An upright plate stands across a 92 mm wide robot car, holds up the front of the roof and closes the back of the hood. Heights are from the floor's upper face, x from the middle. The floor has slots 10.3 × 2.8 mm at x ±33.5. The hood, 2.5 mm thick and centred at 28.75 mm, brings 10 mm tabs at x ±31 and trapped M3 nuts at ±40.5. The roof's underside is at 58.5 mm, with 10.3 × 2.8 mm slots at ±31 and 3.2 mm holes at ±40.5 for M3 x 10 screws from above.

A circuit board 46 mm wide passes through the plate at 6 to 7.6 mm height. Motor brackets 5.5 mm tall stand in its plane at |x| 21.3 to 23.8 and 42.6 to 45.1 mm. The roof puts 2.5 N on it. Indoor use, 1,000 a year, and the driver's view should look like a car's.

The brackets and the board decide the lower half. I cut an arch 50 mm wide and 25 mm high, which clears the board by 2 mm a side and the inner brackets by 1.2 mm. What remains is two legs, from x 25 to 42 mm, that stand 0.6 mm clear of the outer brackets. From 24 mm up the plate takes the full 92 mm.

It is laser-cut from 2.5 mm acrylic, to suit the floor and roof slots. The legs only plug into the floor; screws at hood and roof hold the plate down. M3 won't thread into a 2.5 mm edge, so the top has two slots with pockets for nuts, each 8.5 mm deep for the 7.5 mm of screw that enters.

Two windows of 32 × 22 mm leave a 4.6 mm pillar between them. Above them only 2.5 mm of acrylic remains, the strip most easily broken in handling.

The part in OpenSCAD (millimetres):

```openscad
// Windshield.

$fn = 96;

BODY_W = 92;
SHEET = 2.5;
HOOD_H = 27.5;  // free heights above the base
CABIN_H = 58.5;
TAB_W = 10;
TAB_X = 31;
TAB_PLAY = 0.3;
SCREW_X = 40.5;
SCREW_HOLE = 3.2;
NUT_AF = 5.5;
NUT_H = 2.4;
T_SLOT_L = 8.5;  // screws tightened to 0.05 N m: 15 MPa on the acrylic under the nut
NUT_SEAT = 2.3;
NUT_PLAY = 0.3;
PILLAR_W = 4.6;
WINDOW_R = 3;
FRONT_WINDOW = [32, 22];
FRONT_WINDOW_Z = 45;
ARCH = [50, 25];
ARCH_R = 8;
LEG_X = 42;
LEG_H = 24;
LEG_TAB_X = 33.5;
SIDES = [-1, 1];

// Two places, left and right of the middle.
module pair(x, y = 0) {
    for (s = SIDES)
        translate([s * x, y])
            children();
}

module rounded_rectangle(size, r) {
    offset(r = r)
        square([size[0] - 2 * r, size[1] - 2 * r], center = true);
}

module tabs(x, y) {
    pair(x, y)
        square([TAB_W, 2 * SHEET], center = true);
}

// Two screw slots with nut pockets, from the edge at that y into the plate.
module t_slots(edge, way) {
    pair(SCREW_X, edge) {
        square([SCREW_HOLE, 2 * T_SLOT_L], center = true);
        translate([0, way * (NUT_SEAT + (NUT_H + NUT_PLAY) / 2)])
            square([NUT_AF + NUT_PLAY, NUT_H + NUT_PLAY], center = true);
    }
}

// Slots for a plate's two tabs and holes for its two screws, at that y.
module mortises(y) {
    pair(TAB_X, y)
        square([TAB_W + TAB_PLAY, SHEET + TAB_PLAY], center = true);
    pair(SCREW_X, y)
        circle(d = SCREW_HOLE);
}

linear_extrude(SHEET)
    difference() {
        union() {
            translate([-BODY_W / 2, LEG_H])
                square([BODY_W, CABIN_H - LEG_H]);
            translate([-LEG_X, 0])
                square([2 * LEG_X, LEG_H]);  // the legs pass between the front brackets
            tabs(LEG_TAB_X, 0);
            tabs(TAB_X, CABIN_H);
        }
        rounded_rectangle([ARCH[0], 2 * ARCH[1]], ARCH_R);
        t_slots(CABIN_H, -1);
        mortises(HOOD_H + SHEET / 2);
        pair((PILLAR_W + FRONT_WINDOW[0]) / 2, FRONT_WINDOW_Z)
            rounded_rectangle(FRONT_WINDOW, WINDOW_R);
    }
```
